On a twin-boom unmanned aircraft the tail boom leaves the wing through its upper skin. This part closes the wing behind the skin there and fairs the boom's root. The tail's load must not depend on it. Millimetres, x outboard from the middle on the starboard side, y aft from the leading edge, z up from the flat underside.

- Stub tube: 34 across, on x = 487, z = 18, running aft from the spar to y = 415. The boom, 36 across, slides over it and starts at y = 270.
- The skin is 0.8 thick and ends at y = 255, where the wing is 21 deep. Its upper side has a notch for the stub, half an ellipse 17.6 to each side and 97 long.
- A 6 mm rear spar ends at x = 436.85; the flap beside it ends at 434. The centre wing ends at x = 600; the outer panel's skin starts at 600.3 and its aileron at 603.
- The trailing edge lies at y = 340 and is 2 thick.
- 30 a year.

Three jobs meet in one awkward shape: the last length of rear spar, a fixed trailing edge and a fairing. As separate pieces they would need fitting to each other, so I print them as one in PA12.

The spar length fits inside the skin from x = 437 to 600. Behind it the trailing edge is a hollow wedge, with a floor of 1.2 mm over most of its length and a solid last 12 mm. Its cells open forward, so the powder falls out before bonding.

A sleeve 40 mm across surrounds the root. Its bore is 34.3 mm over the stub, for a bond line of 0.15 mm, and 36.4 mm over the boom, which slides in freely. Beside the metal tubes the nylon is too soft to take much of the tail's load.

Where the sleeve comes through the notch, a rim 1 mm thick laps 3 mm over the upper skin and hides the cut edge. Under the stub the spar length has a 14 mm opening, because the tube would leave only a feather edge there.

The model, in CadQuery:

```python
"""Starboard boom socket. In this program x runs to port: the piece is drawn on the port side and mirrored, so it lies at x = -600 to -437."""

import math
import cadquery as cq

GAP = 0.15  # bond line
PLAY = 0.3  # on the stub's diameter: a bond line on each side
PLY_T = 6
SKIN = 0.8
CENTRE_X = 600
HINGE_Y = 255  # the skins end here, on the rear spar
ROOT_TRAIL_Y = 340
TRAIL_T = 2
FOIL_HEADINGS = (180, 168, 45, 28, 16, 7, 0, -6, -11.5)  # flats of the aerofoil, from the underside round the nose
FOIL_RADII = (90, 4.5, 20, 40, 85, 150, 280, 350)  # arcs between those flats
ROOT_FOIL = (255, 6, 5, 11, 18, 27, 22, 35)  # nose to hinge line, then the length of each flat; 38 thick
SPAR_Y = 115
SPAR_Z = 18
WEB_Y = HINGE_Y - PLY_T  # front face of the rear spars
LOCK_XS = (460, 565)
SOCKET_X = 437  # the boom socket's inner end
SOCKET_LAP, SOCKET_LAP_T, SOCKET_SLOT = 3, 1, 14  # its rim on the upper skin, round the notch; the opening in its spar under the stub
PRINT_WALL = 1.2
BOOM_X = 487
BOOM_Z = SPAR_Z
BOOM_D = 36
BOOM_Y, SLEEVE_D = 270, 40  # the boom's root; the sleeve round it
STUB_D = 34
STUB_END = 415


def sin(degrees):
    return math.sin(math.radians(degrees))


def cos(degrees):
    return math.cos(math.radians(degrees))


FAR = 1000


def slab(xs=(-FAR, FAR), ys=(-FAR, FAR), zs=(-FAR, FAR)):
    """The block between two limits on each axis."""
    size = (xs[1] - xs[0], ys[1] - ys[0], zs[1] - zs[0])
    return cq.Workplane("XY").box(*size, centered=False).translate((xs[0], ys[0], zs[0]))


def peg(d, start, length):
    """The cylinder that runs aft from a point."""
    return cq.Workplane("XZ", origin=start).circle(d / 2).extrude(-length)


def foil_points(foil, inset=0.0):
    """An aerofoil of flats and arcs, inset from its outside: the underside's rear end, three points on each arc, the top's rear end. Points are (y, z)."""
    def outward(heading):
        return cq.Vector(-sin(heading), cos(heading))

    def onward(heading):
        return cq.Vector(cos(heading), sin(heading))

    reach, *flats = foil
    at, arcs, centres = cq.Vector(0, 0), [], []
    for before, after, radius, flat in zip(FOIL_HEADINGS, FOIL_HEADINGS[1:], FOIL_RADII, (*flats, 0)):
        centres.append(at - outward(before) * radius)
        arcs.append([centres[-1] + outward(h) * (radius - inset) for h in (before, (before + after) / 2, after)])
        at = centres[-1] + outward(after) * radius + onward(after) * flat
    shift = cq.Vector(HINGE_Y - reach - centres[1].x + FOIL_RADII[1], 0)
    arcs = [[point + shift for point in arc] for arc in arcs]
    last, way = arcs[-1][2], onward(FOIL_HEADINGS[-1])
    return cq.Vector(HINGE_Y, inset), arcs, last + way * ((HINGE_Y - last.x) / way.x)


def foil_face(foil, inset=SKIN + GAP, x=0.0, end=WEB_Y):
    """The filled section; unless told otherwise, that of the room inside the skin, less the bond line."""
    low, arcs, high = foil_points(foil, inset)
    section = cq.Workplane("YZ", origin=(x, 0, 0)).moveTo(end, low.y)
    for first, middle, last in arcs:
        section = section.lineTo(first.x, first.y).threePointArc(middle, last)
    top = last + (high - last) * ((end - last.x) / (HINGE_Y - last.x))
    return section.lineTo(top.x, top.y).close()


def rear_height(foil, inset=0.0):
    return foil_points(foil, inset)[2].y


def wedge(foil, front, trail):
    """Corners (y, z) of the trailing wedge behind a skin."""
    top = TRAIL_T + (rear_height(foil) - TRAIL_T) * (trail - front) / (trail - HINGE_Y)
    return [(front, 0), (trail, 0), (trail, TRAIL_T), (front, top)]


def wedge_face(corners, x):
    return cq.Workplane("YZ", origin=(x, 0, 0)).polyline(corners).close()


SKIN_NOTCH = (17.6, 97)  # half axes of the ellipse where a boom's stub leaves the upper skin


def around(middle, width):
    return middle - width / 2, middle + width / 2


BLOCK_WEDGE = wedge(ROOT_FOIL, HINGE_Y + GAP, ROOT_TRAIL_Y)


def make_port_boom_socket():
    """The rear spar's last length, the fixed trailing edge, and the fairing round the boom's root. It carries none of the tail's load."""
    span, start = CENTRE_X - SOCKET_X, (BOOM_X, SPAR_Y, BOOM_Z)
    half_x, half_y = (half + SOCKET_LAP for half in SKIN_NOTCH)
    outline = (
        cq.Workplane("XY")
        .moveTo(BOOM_X - half_x, HINGE_Y)
        .ellipseArc(half_x, half_y, 180, 360)
        .vLineTo(ROOT_TRAIL_Y)
        .hLine(-2 * half_x)
        .close()
        .extrude(SLEEVE_D, both=True)
    )
    sleeve = (
        peg(SLEEVE_D, start, ROOT_TRAIL_Y - SPAR_Y)
        .union(foil_face(ROOT_FOIL, -GAP - SOCKET_LAP_T, SOCKET_X, HINGE_Y + GAP).extrude(span))
        .intersect(outline)
        .cut(foil_face(ROOT_FOIL, -GAP, SOCKET_X, HINGE_Y + GAP).extrude(span))
        .cut(slab(ys=(-FAR, HINGE_Y + GAP), zs=(-FAR, 0)))
    )

    socket = (
        foil_face(ROOT_FOIL, x=SOCKET_X, end=HINGE_Y + 1)
        .extrude(span)
        .cut(slab(ys=(-FAR, WEB_Y)))
        .cut(slab(around(BOOM_X, SOCKET_SLOT)))
        .union(wedge_face(BLOCK_WEDGE, SOCKET_X).extrude(span))
    )
    room = [(WEB_Y - 1, 3), (HINGE_Y + 3, 3), (HINGE_Y + 3, PRINT_WALL), (ROOT_TRAIL_Y - 12, PRINT_WALL),
            (ROOT_TRAIL_Y - 12, 3), (HINGE_Y + 3, rear_height(ROOT_FOIL) - 2), (HINGE_Y + 3, 15), (WEB_Y - 1, 15)]
    for x0, x1 in ((SOCKET_X + 2, BOOM_X - SLEEVE_D / 2 - 1), (BOOM_X + SLEEVE_D / 2 + 1, LOCK_XS[1] - 16), (LOCK_XS[1] - 14, CENTRE_X - 2)):
        socket = socket.cut(wedge_face(room, x0).extrude(x1 - x0))
    return (
        socket.union(sleeve)
        .cut(peg(STUB_D + PLAY, start, STUB_END))
        .cut(peg(BOOM_D + 0.4, (BOOM_X, BOOM_Y - 1, BOOM_Z), STUB_END))
    )


result = make_port_boom_socket().mirror("YZ")
```
